The clamp closes with a bolt that swings up into a slot and is tightened by a hand nut. Heights are in mm above the bolt's pivot pin.

The pin is 5 mm in diameter, in a fork 8.5 mm wide whose root is a half circle, 6.5 mm from the pin's centre at its deepest. The slot above is also 8.5 mm wide, and the nut seats at 24.5. The nut is M8 x 1.25, threaded for 15.5 mm above its seat; above that is an open cross hole, 13 mm in diameter. To free the clamp the nut is backed off six turns, and it must still hold well. The bolt then swings outward at least 90 degrees.

Tension is 1.9 kN. The bolt is tightened after every wash, against a stainless nut; it meets water, ethanol and the steam of an autoclave. Quantity: 20,000 a year.

An eye and a thread on one straight piece suit cold heading. A 10.5 mm ball is upset on 7.1 mm wire of 304, about 1.5 wire diameters, then trimmed to two flats 8 mm apart. That leaves 0.25 mm per side between the fork's straight walls. The ball clears the root by 1.25 mm in the middle, but by only 0.09 mm at the edges of the flats, where the root curves in.

The eye's hole is 5.2 mm, countersunk at both mouths. About 33 mm² of metal is left beside it, so the stress is 1,900 / 33 = 58 MPa. In the thread it is 1,900 / 36.6 = 52 MPa.

The wire is 7.1 mm because a rolled M8 thread starts near its pitch diameter. The thread begins 9 mm from the pin and ends at 42 mm. Tight, it fills the nut's thread and stands 2 mm into the cross hole; six turns back, 10 mm is still engaged. The tip is chamfered so the nut starts easily. Stainless galls on stainless, so the thread is lubricated.

CAD program (build123d, mm):

```python
"""Swing bolt."""

from build123d import *

SLOT = 8.5
SIDE_PLAY = 0.5
RUNNING_HOLE = 5.2
HOLE_BREAK = 0.3
BOLT_D = 8
SHANK_D = 7.1
PLAIN_L = 9
EYE_D = 10.5
BOLT_L, BOLT_POINT = 42, 0.8  # inside the nut
TONGUE = SLOT - SIDE_PLAY  # the eye, across its flats
ON_BASE = (Align.CENTER, Align.CENTER, Align.MIN)


def pivoted(blank, place):
    """A piece that swings on the pivot pin: its hole, with a lead-in at each mouth."""
    with BuildPart() as piece:
        add(blank)
        with Locations(*[Plane((s * TONGUE / 2, place.X, place.Y), z_dir=(s, 0, 0)) for s in (1, -1)]):
            CounterSinkHole(RUNNING_HOLE / 2, RUNNING_HOLE / 2 + HOLE_BREAK, TONGUE, 90)
    return piece.part


with BuildPart() as bolt:
    Sphere(EYE_D / 2)
    Box(TONGUE, 2 * EYE_D, 2 * EYE_D, mode=Mode.INTERSECT)
    Cylinder(SHANK_D / 2, PLAIN_L, align=ON_BASE)
    with Locations((0, 0, PLAIN_L)):
        Cylinder(BOLT_D / 2, BOLT_L - PLAIN_L, align=ON_BASE)
    chamfer(bolt.edges().sort_by(Axis.Z)[-1], BOLT_POINT)

result = pivoted(bolt.part, Vector(0, 0))
```
